A solar panel stands over the electronics of a small robot, and a frame near each end carries it. We need two a year, one left and one right. Measure from the deck pad that the frame stands on: z up, x outward from the pad's inner edge, y along the robot from the panel's middle.

The panel is 69 mm along y and 2.5 mm thick. Its underside is at z = 34, and its end is at x = 12.5. It is bonded in, and comes off together with its frames. The pads have M3 threads at x = 7, y = ±40, and a screwdriver must reach them from above. They are 11.5 mm wide and run from y = ±24.5 to ±44. A battery holder stands 4.5 mm inward of x = 0. An antenna and its cable cross below the panel near y = −2.5, up to z = 20.

People will lift the robot by the panel: 11 N upward on each frame.

The antenna cable needs the middle free, so the frame is a gate: a post 10 mm wide at each end and a rail 5.5 mm high under the panel. That leaves an opening 49 mm long and 28.5 mm high. Posts and rail are 2 mm thick and stay outside x = 0, clear of the battery holder.

The feet are 2.5 mm thick and reach 9.5 mm past the panel's edge, so the screws can be turned with the panel in place.

Lifting pulls on two clips, 5.5 N each. A clip's lip is 5 mm wide, 1.5 mm thick and reaches 2 mm over the panel: 5.5 × 2 / (5 × 1.5² / 6) is about 6 MPa. The slot is 2.75 mm high, which leaves room for adhesive. A shelf on each post widens the bonded area.

The frame is the same towards both ends, so one shape serves left and right. It is printed in PETG on its inner face; posts, rail and clips then bend along the layers. The clips start 4 mm above the print bed and need support under them.

CAD program (build123d, mm):

```python
"""Panel frame. Stands on z = 0 with its inner face at x = 0; one piece serves both sides."""

from build123d import *

PLAY = 0.25  # room at each edge of the panel, and above it
M3_CLEAR = 3.4
PANEL = (110, 69, 2.5)
PANEL_Z = 53.5
FRAME_T = 2
FRAME_REACH = 11.5
FRAME_POST = 10
FRAME_BAR = 3
FRAME_RAIL = 5.5
FOOT_Z, FOOT_OUT, FOOT_T = 19.5, 9.5, 2.5  # the feet reach out past the panel, so that it lifts off with its frames
FOOT_HOLE = (7, PANEL[1] / 2 + FOOT_OUT - 4)
CLIP_X, CLIP_BACK, CLIP_T, CLIP_LIP = (4, 9), 2, 1.5, 2


def block(x0, x1, y0, y1, z0, z1):
    return Solid.make_box(abs(x1 - x0), abs(y1 - y0), abs(z1 - z0), Plane((min(x0, x1), min(y0, y1), min(z0, z1))))


def rods(spots, d, z0, z1):
    return [Solid.make_cylinder(d / 2, abs(z1 - z0), Plane((x, y, min(z0, z1)))) for x, y in spots]


top, edge = PANEL_Z - FOOT_Z, PANEL[1] / 2
with BuildPart() as frame:
    add(block(0, FRAME_T, -edge, edge, top - FRAME_RAIL, top))
    for e in (-1, 1):
        add(block(0, FRAME_T, e * edge, e * (edge - FRAME_POST), 0, top))
        add(block(0, FRAME_REACH, e * (edge + FOOT_OUT), e * (edge - FRAME_POST), 0, FOOT_T))
        add(block(*CLIP_X, e * (edge + PLAY + CLIP_BACK), e * (edge - CLIP_LIP), top - FRAME_BAR, top + PANEL[2] + PLAY + CLIP_T))  # clip round the panel's edge
        with BuildSketch(Plane.XZ.offset(-e * (edge - FRAME_POST / 2))):  # shelf with its gusset
            Polygon((FRAME_T, top - FRAME_BAR - 2), (FRAME_T + 2, top - FRAME_BAR), (FRAME_REACH - 1.5, top - FRAME_BAR), (FRAME_REACH, top - 1.5), (FRAME_REACH, top), (FRAME_T, top), align=None)
        extrude(amount=FRAME_POST / 2, both=True)
    add(block(0, FRAME_REACH, -edge - PLAY, edge + PLAY, top, top + PANEL[2] + PLAY), mode=Mode.SUBTRACT)
    add(rods([(FOOT_HOLE[0], e * FOOT_HOLE[1]) for e in (-1, 1)], M3_CLEAR, 0, FOOT_T), mode=Mode.SUBTRACT)

result = frame.part
```
